For the rear brush of a pool robot we need the soft scrubbing surface, 60,000 a year. It sits on a smooth plastic tube, 36 mm across and 252 mm long, between end flanges 42 mm across. The tube's axis runs 34.3 mm over the pool floor under a roof of 36.5 mm radius. The brush turns at 100 rpm both ways, with a scrubbing drag of about 0.5 N m, on tile, paint and liner in chlorinated water. The maker can't sew or wrap soft parts.

Since nothing can be wrapped, the skin is a closed sleeve, moulded in TPE round two mandrels, with four mould quarters for the blades.

Its bore is 35.2 mm on the 36 mm tube, and this stretch alone keeps it from turning. With a modulus of about 5 MPa the skin presses with 0.018 MPa; over 26,700 mm², with wet friction of 0.3 at 18 mm, that holds about 2.6 N m against the 0.5 N m of drag. Both ends of the bore flare over 8 mm, so the sleeve starts on the tube and slides on over blown air.

Twelve rows of blades are moulded to a radius of 34.3 mm. On the tube the stretch moves them out by about 0.3 mm (0.4 × 17.6 / 21.2), so they press 0.3 mm on the floor and stay 1.8 mm short of the roof. They thin outward, to 1.1 mm at the tip, which lets them bend and leave the mould. Slits 1.6 mm wide part each row into nine flaps, so that they follow an uneven floor one by one.

CAD program (CadQuery, mm):

```python
"""Scrubber skin. Z runs along the tube's axis, and z = 0 is the middle of its length."""

import math
import cadquery as cq

LUG_TOP = 3.45
LARGE_TEETH = 39
TRACK_PITCH = 10
LARGE_R = LARGE_TEETH * TRACK_PITCH / math.tau
LARGE = (161, LARGE_R + LUG_TOP)
MODULE = 2
PINION_TEETH = 12
RING_TEETH = 48
MESH = MODULE * (RING_TEETH - PINION_TEETH) / 2
SCRUB_ANGLE = -60


def polar(centre, r, angle):
    return (centre[0] + r * math.cos(math.radians(angle)), centre[1] + r * math.sin(math.radians(angle)))


SCRUB = polar(LARGE, MESH, SCRUB_ANGLE)
SCRUBBER = (126, 18, SCRUB[1], 12, 9)
SKIN = 3.2
STRETCH, SKIN_LEAD = 0.4, 8  # of a skin's bore on its core, and the length of its flared ends
SLIT = 1.6


def blades(half, core, r, rows, count):
    """Rows of blades, each slit into flaps, with a short flap in the middle."""
    flap = 2 * half / (count - 0.5)
    ends = [flap * (k + 0.25) for k in range(count // 2)]
    slits = cq.Workplane("XY").pushPoints([(0, 0, s * z) for z in ends for s in (-1, 1)]).box(3 * r, 10, SLIT)
    row = (
        cq.Workplane("XY")
        .polyline([(core + 1.5, -0.95), (r, -0.55), (r, 0.55), (core + 1.5, 0.95)])
        .close()
        .extrude(half - SLIT / 2, both=True)
        .cut(slits)
    )
    return [row.rotate((0, 0, 0), (0, 0, 1), (k + 0.5) * 360 / rows) for k in range(rows)]


def sleeve(half, core):
    """A skin's sleeve; the bore flares at each end, so that it starts on the core and is blown on with air."""
    end = [(core - STRETCH, half - SKIN_LEAD), (core + 0.8, half), (core + SKIN, half)]
    return (
        cq.Workplane("XZ")
        .polyline([*end, *[(r, -z) for r, z in end[::-1]]])
        .close()
        .revolve(360, (0, 0, 0), (0, 1, 0))
    )


half, core = SCRUBBER[:2]
skin = sleeve(half, core)
for row in blades(*SCRUBBER):
    skin = skin.union(row)

result = skin
```
